A touchscreen sits in an opening in a 2 mm panel, with its bezel on the panel's front. Something behind must draw it tight, so that it neither rattles nor falls forward.

Origin: the screen's centre, on the panel's front face.

- The screen's body is 234 x 154 mm and reaches 26 mm behind the origin. Its back has four M4 threads on a 75 mm square, 8 mm deep.
- Two rubber pads, 12 x 100 mm and 3 mm thick, are bonded upright on the panel's back, centred 131 mm to the left and right.
- Plugs leave the screen's back from 59 mm below centre downward.
- Side walls stand 160 mm to each side.
- The screen weighs 0.78 kg. Fingers press it against the panel.
- Fitted from behind with a hex key; 20 a year.

The screws should pull the screen backward while something pushes on the panel, so I bridge the screen's back with a plate on two legs. It is 2 mm 5052-H32, cut by laser and bent twice. The load is only the screen's weight and the squeeze, so thin sheet will do.

The plate is 264 mm wide, which puts the 2 mm legs on the middle of the pads, and it clears the screen's body by 13 mm on each side. It is 100 mm high, the length of the pads, and ends 9 mm above the plugs.

The leg's length does the work. From the plate's back face to the panel's back is 26 mm, and the pad fills 3 of it. I make the legs 23.5 mm overall, 0.5 mm more than is left. When the screws draw the plate's middle onto the screen, nearly all of that 0.5 mm goes into bending the plate, which is far softer than the pads. The legs stand 93.5 mm outside the screws; with I = 100 x 2³ / 12 = 66.7 mm⁴ and E = 70 000 MPa, each presses with 3 x 70 000 x 66.7 x 0.5 / 93.5³ = 8.6 N. Together they draw the bezel on with 17 N, about twice the screen's weight of 7.7 N. Four 4.5 mm holes take the M4 screws.

CAD program (CadQuery, mm):

```python
"""Screen bracket. Its legs squeeze two pads on the panel's back, so that the VESA screws draw the bezel tight.
z = 0 is the plate's back face, 28 mm behind the brief's origin; z points forward, to the panel."""

import cadquery as cq

SKIN = 2
SCREEN_BODY, VESA = (234, 154, 26), 75  # VESA 75, M4
BRACKET, BRACKET_PAD, PAD_SQUEEZE = (264, 100), (12, 100, 3), 0.5
CLEAR = {2: 2.4, 3: 3.4, 4: 4.5, 5: 5.5, 6: 6.6, 8: 9}


width, high = BRACKET
length = SCREEN_BODY[2] - BRACKET_PAD[2] + PAD_SQUEEZE

inside = (
    cq.Workplane("XY", origin=(0, 0, SKIN))
    .box(width - 2 * SKIN, high, length - SKIN, centered=(True, True, False))
    .edges("|Y and <Z")
    .fillet(SKIN)
)

bracket = (
    cq.Workplane("XY")
    .box(width, high, length, centered=(True, True, False))
    .edges("|Y and <Z")
    .fillet(2 * SKIN)
    .cut(inside)
    .faces("<Z")
    .workplane(origin=(0, 0, 0))
    .rarray(VESA, VESA, 2, 2)
    .hole(CLEAR[4])
)

result = bracket
```
